The thin formed ASA cover of a drone has no flange at its tail, yet it must be screwed to the 2 mm deck there and come off for service. Two M3 × 6 screws come up through the deck at 20 mm either side of the centreline, 8 mm ahead of the deck's rear edge, and the cover's curved inner face closes down over the same spot; it is supplied as a surface. The cover weighs 0.3 kg, so at a landing of 182 m/s² its tail end puts about 27 N on this joint, outdoors and in sun, on 200 aircraft a year.

The part has to match a doubly curved surface on one side and a flat deck on the other. Printing gives that without a tool, and ASA bonds well to a cover of the same plastic.

I start from a block 56 × 40 mm and 14 mm high, and cut it to the cover's inner face less 0.1 mm for glue. The whole curved side becomes bond area, so 27 N is a small load. The flat base lies on the printer's bed, and its front part later on the deck.

Screws would soon strip printed threads, so two 4 mm holes take brass inserts. They are 8 mm deep for inserts 4 mm long, which leaves room for molten plastic. The holes lie 6 mm from the block's front edge.

The model, in CadQuery:

```python
"""Tail block, where it sits in the aircraft: x = 0 is the centreline, +y points aft, the deck's top is z = 270 and its rear edge y = 308."""

import math
import cadquery as cq

HEM_Z, SHELL_WALL = 228, 1.5  # lower edge
HULL_RINGS = [(-0.06, 134.5, -252.5, 326.5, 0.21), (0.12, 133.5, -251, 325, 0.21), (0.3, 131, -249, 323.5, 0.2), (0.47, 126, -245, 321.5, 0.17),
              (0.62, 118, -240, 318, 0.12), (0.75, 108, -232, 313, 0.06), (0.85, 96, -222, 305, 0.02), (0.92, 83, -209, 293, 0),
              (0.97, 65, -188, 272, 0), (0.99, 48, -148, 245, 0), (1, 31, -80, 212, 0), (1, 14, 30, 180, 0)]
HULL_ROOF = [(-260, 399), (-150, 401), (-70, 401), (20, 384), (110, 361), (200, 336), (330, 292)]  # y, z
HULL_PLAN = (-105, 3.5, 5.5)  # y of the widest place, fullness of nose and tail
SKIRT = 12  # the sheet is drawn this far past the hem
BLOCK_W, BLOCK_L, BLOCK_H, BLOCK_R, BLOCK_BOND = 56, 40, 14, 3, 0.1  # glued into the cover's tail
TAIL_BLOCK_Y = 300
BLOCK_SCREW_X = 20
BLOCK_EDGE = 6
INSERT_D = 4
INSERT_HOLE_L = 8
DECK_Z, DECK_T = 268, 2  # underside, thickness
DECK_TOP = DECK_Z + DECK_T


def polar(r, angle):
    return r * math.cos(math.radians(angle)), r * math.sin(math.radians(angle))


def curve(rows, at):
    """The value at a place on a smooth curve through rows (place, value)."""
    last = len(rows) - 1
    k = min(max(sum(r[0] <= at for r in rows) - 1, 0), last - 1)
    p, q = ((rows[min(i + 1, last)][1] - rows[max(i - 1, 0)][1]) / (rows[min(i + 1, last)][0] - rows[max(i - 1, 0)][0]) for i in (k, k + 1))
    h = rows[k + 1][0] - rows[k][0]
    t = (at - rows[k][0]) / h
    return (1 + 2 * t) * (1 - t) ** 2 * rows[k][1] + t * (1 - t) ** 2 * h * p + t * t * (3 - 2 * t) * rows[k + 1][1] + t * t * (t - 1) * h * q


def skin(rings, roof, plan, wall, count=48):
    """A smooth solid lofted through rings that follow the roof line; with wall, the room inside it."""
    widest, nose_n, tail_n = plan
    grid = []
    for step in range(3 * len(rings) - 2):
        rise, half, nose, tail, taper = (curve([(i, r[j]) for i, r in enumerate(rings)], step / 3) for j in range(5))
        mid = nose + (tail - nose) * (widest - rings[0][2]) / (rings[0][3] - rings[0][2])
        ring = []
        for k in range(count):
            along, across = polar(1, 360 * k / count)
            n = tail_n if along > 0 else nose_n
            r = (abs(across) ** n + abs(along) ** n) ** (-1 / n)
            aft = max(r * along, 0)
            y = mid + r * along * (tail - mid if along > 0 else mid - nose)
            ring.append(cq.Vector(half * r * across * (1 - taper * 3 * aft**2 / (1 + 2 * aft)), y, HEM_Z + rise * (curve(roof, y) - HEM_Z)))
        grid.append(ring)
    last = len(grid) - 1
    grid = [[p + (ring[(k + 1) % count] - ring[k - 1]).cross(grid[min(i + 1, last)][k] - grid[max(i - 1, 0)][k]).normalized() * wall
             for k, p in enumerate(ring)] for i, ring in enumerate(grid)]
    a, b = grid[-1][0], grid[-1][count // 2]
    grid[0] = [cq.Vector(p.x, p.y, HEM_Z - SKIRT - wall) for p in grid[0]]
    grid[-1] = [cq.Vector(p.x, p.y, a.z + (b.z - a.z) * (p.y - a.y) / (b.y - a.y)) for p in grid[-1]]
    return cq.Solid.makeLoft([
        cq.Wire.assembleEdges([cq.Edge.makeSpline(ring, periodic=True, parameters=list(range(count + 1)))])
        for ring in grid
    ])


def hull(wall=0):
    return cq.Workplane(obj=skin(HULL_RINGS, HULL_ROOF, HULL_PLAN, wall))


y = TAIL_BLOCK_Y

insert_holes = (
    cq.Workplane("XY", origin=(0, y, DECK_TOP))
    .pushPoints([(BLOCK_SCREW_X, 0), (-BLOCK_SCREW_X, 0)])
    .circle(INSERT_D / 2)
    .extrude(INSERT_HOLE_L)
)

block = (
    cq.Workplane("XY", origin=(0, y + math.copysign(BLOCK_L / 2 - BLOCK_EDGE, y), DECK_TOP))
    .box(BLOCK_W, BLOCK_L, BLOCK_H, centered=(True, True, False))
    .edges("|Z")
    .fillet(BLOCK_R)
    .intersect(hull(SHELL_WALL + BLOCK_BOND))
    .cut(insert_holes)
)

result = block
```
